Two live 0.8 mm pins, 3.4 mm apart, must pass through the closed end of a vacuum gauge's cell, each insulated and sealed by glass that is fused in a furnace. Seen from the cell's end face, the seat is a 9 mm bore 4.5 mm deep, ending on a ledge round a 6 mm bore; a keyway 2 mm wide, 8.8 long and 1 deep crosses the ledge and has to set the line of the pins. The joint to the stainless cell is permanent and vacuum tight, must not overheat the glass or trap gas, and holds 10 bar, which is 64 N on this part. Port temperature reaches 80 °C. Allow for 20,000 pieces a year.

The metal has to weld to a stainless cell and squeeze the glass as it cools. 316L does both, since it shrinks more than glass, and the round form is turned from bar.

- **Glass holes:** 1.8 mm, which leaves a 0.5 mm ring of glass round each pin, 3 mm long. At least 1.5 mm of steel surrounds each hole to hold the squeeze.
- **Weld lip:** the outer end is hollowed to 7.4 mm for 1.5 mm, leaving a thin lip that slows heat on its way to the glass.
- **Land:** only the first 0.5 mm fits the bore, at 8.96 mm, so the weld can melt all of it. Its load is 64 / (π × 9 × 0.5) = 4.5 MPa.
- **Body:** 8.6 mm behind the land. The 0.2 mm gap opens into the keyway, so no gas is shut in.
- **Key:** a 1.9 mm peg, 0.8 mm high, 3.1 mm off the axis, sets the line of the pins.

The part in CadQuery (millimetres):

```python
"""Header. Its thin lip keeps the weld away from the glass, and the weld melts the whole land that fits the cell"""

import cadquery as cq

EDGE = 0.3
HEADER_D, HEADER_T, HEADER_PLAY, HEADER_GAP = 9, 3, 0.04, 0.2
WELD_LIP_BORE, WELD_LIP_L, WELD_LAND = 7.4, 1.5, 0.5
HEADER_L = WELD_LIP_L + HEADER_T
KEY_D = 1.9
KEY_H = 0.8
KEY_R = 3.1
BEAD_D = 1.8
PIN_X = 1.7
SIDES = (-1, 1)

land, body, lip = (HEADER_D - HEADER_PLAY) / 2, HEADER_D / 2 - HEADER_GAP, WELD_LIP_BORE / 2
header = (
    cq.Workplane("XZ")
    .polyline([(0, WELD_LIP_L), (lip, WELD_LIP_L), (lip, 0), (land, 0), (land, WELD_LAND), (body, WELD_LAND + EDGE),
               (body, HEADER_L - HEADER_GAP), (body - HEADER_GAP, HEADER_L), (0, HEADER_L)])
    .close()
    .revolve(360, (0, 0, 0), (0, 1, 0))
)
key = cq.Workplane("XY", origin=(0, KEY_R, HEADER_L)).circle(KEY_D / 2).extrude(KEY_H)
header = (
    header.union(key)
    .faces(">Z").workplane(origin=(0, 0, 0))
    .pushPoints([(s * PIN_X, 0) for s in SIDES])
    .hole(BEAD_D)
)

result = header
```
